A robot looks ahead through a round hole in its front skin. This part holds the camera behind that hole and forms the white recess round the lens. Quantity: 200 a year.

Datum: the hole's axis and the inner face of the skin, which is flat there.
- The hole in the skin is 50 mm across.
- A black bezel tube, 44 mm in diameter, must end level with the skin's inner face. Its flange sits 16 mm behind that face.
- Flange and camera board are 68 mm wide. Two M3 screws, 58 mm apart on a horizontal line, enter from behind and must survive repeated removal.

The camera weighs 60 g. Only its weight and driving shocks act on the part. No screw may show in front.

One piece per robot, with a stepped bore and a visible inner surface: I print it in ABS, in fine 0.15 mm layers, and bond it to the skin.

The body is 68 × 60 mm, as wide as the camera board, with 14 mm corners. That leaves about 1,950 mm² of bonding face round the hole, plenty for a 60 g camera. Its depth is the 16 mm that the bezel sets.

The bore starts at the skin's 50 mm and narrows at 45° to 44.4 mm, 0.2 mm clear of the bezel all round. The cone guides the eye to the lens. It also prints without support, because the part stands on its bonding face.

Two 4 mm holes, 9 mm deep, take brass M3 inserts from behind, so the screws can come out often. Each has 4.8 mm of plastic between it and the bore.

The part in FreeCAD (millimetres):

```python
"""Camera cup."""

import FreeCAD as App
import Part
from FreeCAD import Vector

CAMERA_HOLE = 50
BEZEL_D = 44
CAMERA_BOARD, CAMERA_SCREWS, CAMERA_CUP_L = 68, 58, 16
SIDES = (1, -1)  # left, right

width = CAMERA_HOLE + 10
cup = Part.makeBox(CAMERA_BOARD, width, CAMERA_CUP_L, Vector(-CAMERA_BOARD / 2, -width / 2, -CAMERA_CUP_L))
cup = cup.makeFillet(14, [e for e in cup.Edges if e.BoundBox.ZLength > CAMERA_CUP_L / 2])

bore = Part.makeCylinder(BEZEL_D / 2 + 0.2, CAMERA_CUP_L - 2.8, Vector(0, 0, -CAMERA_CUP_L))
funnel = Part.makeCone(BEZEL_D / 2 + 0.2, CAMERA_HOLE / 2, 2.8, Vector(0, 0, -2.8))
cup = cup.cut(bore).cut(funnel)

for i in SIDES:  # heat-set inserts M3
    cup = cup.cut(Part.makeCylinder(2, 9, Vector(i * CAMERA_SCREWS / 2, 0, -CAMERA_CUP_L)))

result = cup.removeSplitter()
Part.show(result)
```
